Eighty times a year, a ball joint's inner ring must be held 13 mm off its seat on a wheel carrier. With the seat as datum, the ring's flat face is at 13 mm; it is 13.4 mm across with a 10 mm bore. An M10 screw, tightened to 30 N m, clamps ring and spacer together. The seat is aluminium or steel, with a 13 mm bore at least 4.5 mm deep. The suspension arm round the joint has a 19 mm hole that begins 9 mm above the seat, and it tilts 12° either way about a point at 19 mm. The spacer must stay put while the joint is assembled. It is exposed to splash.

The screw's preload governs: 30 N m on M10 is about 15 kN. The top can be no wider than the ring's flat, so I make it 13 mm, and with a 10.2 mm bore only 51 mm² carries the load. That is 290 MPa, too much for mild steel, hence quenched and tempered 42CrMo4.

Aluminium could not take such pressure either, so the foot spreads to 18 mm. Its 122 mm² brings the seat down to about 123 MPa. The spread has to end low: at full tilt the arm's hole comes within 0.7 mm of the 13 mm neck and would hit an 18 mm one.

A pilot below, 4 mm long and 0.04 mm oversize, is pressed into the bore, so nobody has to hold the spacer. Bar turning makes it all, with zinc plating after.

CAD program (FreeCAD, mm):

```python
"""Ball spacer."""

import FreeCAD as App
import Part
from FreeCAD import Vector

LEAD_IN = 0.5  # chamfer at the mouth of a fit
BALL_Z = 61
BALL_W = 12
KNUCKLE_FOOT = 42
KINGPIN_D = 10
KINGPIN_HOLE = KINGPIN_D + 0.2
PILOT_D = 13
STEEL_PILOT_FIT = 0.04
PILOT_L = 4
BALL_SPACER_L = BALL_Z - BALL_W / 2 - KNUCKLE_FOOT


def turned(*profile):
    """A piece turned about z from its half section, as radius and place."""
    points = [Vector(r, 0, z) for r, z in profile]
    section = Part.Face(Part.makePolygon(points + points[:1]))
    return section.revolve(Vector(0, 0, 0), Vector(0, 0, 1), 360)


def pilot(length, fit):
    """What a spacer has below z = 0 to be pressed in by, with its lead-in."""
    r = (PILOT_D + fit) / 2
    return [(r, 0), (r, LEAD_IN - length), (r - LEAD_IN, -length)]


BALL_SPACER = [(6.5, BALL_SPACER_L), (6.5, 5), (9, 2), (9, 0), *pilot(PILOT_L, STEEL_PILOT_FIT)]

result = turned((KINGPIN_HOLE / 2, BALL_SPACER_L), *BALL_SPACER, (KINGPIN_HOLE / 2, -PILOT_L))
Part.show(result)
```
